- Carries poured liquid from a funnel in the lid down into a reservoir.
- Datum: the reservoir's top face.
- Reservoir: moulded HDPE, 4 mm wall, 34.5 mm hole. Its height varies by a few millimetres from piece to piece. The joint must stay tight.
- Funnel above: spout 28.5 mm outside, its end at 162 mm; the funnel's floor is at 182 mm. It comes down with the lid, after this part is in place.
- On the way, the part passes a deck with a 42.1 mm hole, between 119 and 129 mm.
- Weak hypochlorous acid; only the weight of the liquid acts on it.
- Yearly need: 120.

Since the reservoir's height varies, a rigid joint at both ends would strain the lid. I fix the neck only at the bottom and let the funnel's spout hang loose in its mouth.

The neck stands 177 mm high. The spout reaches 15 mm into it, and 5 mm stay free under the funnel's floor, so a tall reservoir still fits and a short one still catches everything. The bore is 30 mm, 0.75 mm clear of the spout all round, with a 1.5 mm chamfer that guides it in as the lid comes down.

HDPE matches the reservoir, so the neck is spin-welded to it and needs no seal. It is sawn from 38.1 mm tube, and a 34 mm spigot, 10 mm long, is turned on one end. The shoulder above the spigot gives the weld a ring 1.8 mm wide. The tube passes the deck with 2 mm to spare on every side.

CAD program (CadQuery, mm):

```python
"""Filler neck. The funnel's spout hangs in its mouth, as moulded reservoirs differ in height."""

import cadquery as cq

EDGE = 0.5  # lead-in chamfer
TRAY_FLOOR = 9
LEAD_IN = 1.5
TANK = (236, 196, 310)
TANK_TOP = TRAY_FLOOR + TANK[2]
FILLER_D = 38.1
FILLER_BORE = 30
FILLER_SPIGOT = (34, 10)
FILLER_TOP = 496


def turned_body(outline):
    """A body of revolution about z from (diameter, z) points."""
    return (
        cq.Workplane("XZ")
        .polyline([(d / 2, z) for d, z in outline])
        .close()
        .revolve(360, (0, 0, 0), (0, 1, 0))
    )


FILLER_L = FILLER_TOP - TANK_TOP

spigot, below = FILLER_SPIGOT
neck = turned_body([
    (FILLER_BORE, -below),
    (spigot - 2 * EDGE, -below),
    (spigot, EDGE - below),
    (spigot, 0),
    (FILLER_D, 0),
    (FILLER_D, FILLER_L),
    (FILLER_BORE + 2 * LEAD_IN, FILLER_L),
    (FILLER_BORE, FILLER_L - LEAD_IN),
])

result = neck
```
